The filler neck of a 100 litre spray tank needs a precise rim for its screwless cap. The tank is HDPE with a 3 mm wall; its neck is 200 mm outside, and too rough to seal on. Heights are from the neck's top edge.

The cap's pressing face comes to rest at +5.2. Under it is a sponge ring, 4 mm thick when free, to be squeezed to 2.7 mm, between radii 95.9 and 101.5. A plug on the cap, of 95.9 mm radius, dips inside the neck.

Two opposite tabs on the cap hold it down. They are 3 mm thick with their tops at -2.8, and reach in to 103 mm radius from a skirt at 106.1. Shut, they cover 39° to 62° and the same arc opposite; the first 11° of each is a lead-in ramp. A turn of 79° must free them, with a firm stop at each end.

Allow 200 N of lift from the sponge. Pesticides wet everything. 20,000 a year.

The neck can't be trusted for shape, so a moulded ring takes over both the seal and the bayonet. I mould it in HDPE because it then welds to the HDPE tank, without a glue or gasket for the chemicals to attack.

It is an angle in section. A 2.5 mm flange lies on the neck's edge and gives the flat seat at +2.5, which leaves the sponge its 2.7 mm. Its bore is 96.5 mm in radius, 0.6 mm clear of the plug. A skirt 205 mm across goes 9.8 mm down the neck to locate it.

Two lugs, 3 mm high and 3 mm out, cover 41° to 66° over the shut tabs. At 100 N each, spread over some 22 mm of contact, they bend at only about 5 MPa, which matters in a plastic that creeps. Below their level, two beads run from -39° to 39° and opposite. Their ends stop the tabs shut and, 79° on, open.

The part in CadQuery (millimetres):

```python
"""Filler collar. Welded over the neck. Its lugs hold the cap down, and its beads stop the cap's tabs, shut and open.
z = 0 is the pressing face of the shut cap, 5.2 mm above the neck's top edge."""

import cadquery as cq

NECK_D = 200

LID_GASKET_T = 4
LID_SQUEEZE = 1.3
COLLAR_WALL, LUG, TAB_ANGLES, TAB_Z = 2.5, 3, (39, 62), -8  # the cap's bayonet
COLLAR_R = NECK_D / 2 + COLLAR_WALL


def sectors(x0, x1, z0, z1, start, end):
    """Two opposite arcs of a ring."""
    arc = (
        cq.Workplane("XZ")
        .moveTo(x0, z0)
        .rect(x1 - x0, z1 - z0, centered=False)
        .revolve(end - start, (0, 0), (0, 1))
        .rotate((0, 0, 0), (0, 0, 1), start)
    )
    return arc.union(arc.rotate((0, 0, 0), (0, 0, 1), 180))


r, neck, top = COLLAR_R, NECK_D / 2, LID_SQUEEZE - LID_GASKET_T
collar = (
    cq.Workplane("XZ")
    .polyline([
        (neck - 3.5, top),
        (r - 0.1, top),
        (r, TAB_Z),
        (r - 0.1, -15),
        (neck + 0.2, -15),
        (neck + 0.05, top - COLLAR_WALL),
        (neck - 3.5, top - COLLAR_WALL),
    ])
    .close()
    .revolve(360, (0, 0), (0, 1))
    .faces(">Z")
    .edges(cq.selectors.RadiusNthSelector(-1))
    .fillet(0.6)
)
collar = collar.union(sectors(r - 1, r + LUG, TAB_Z, TAB_Z + LUG, TAB_ANGLES[0] + 2, TAB_ANGLES[1] + 4))
collar = collar.union(sectors(r - 1, r + LUG, TAB_Z - 2.8, TAB_Z, -TAB_ANGLES[0], TAB_ANGLES[0]))

result = collar
```
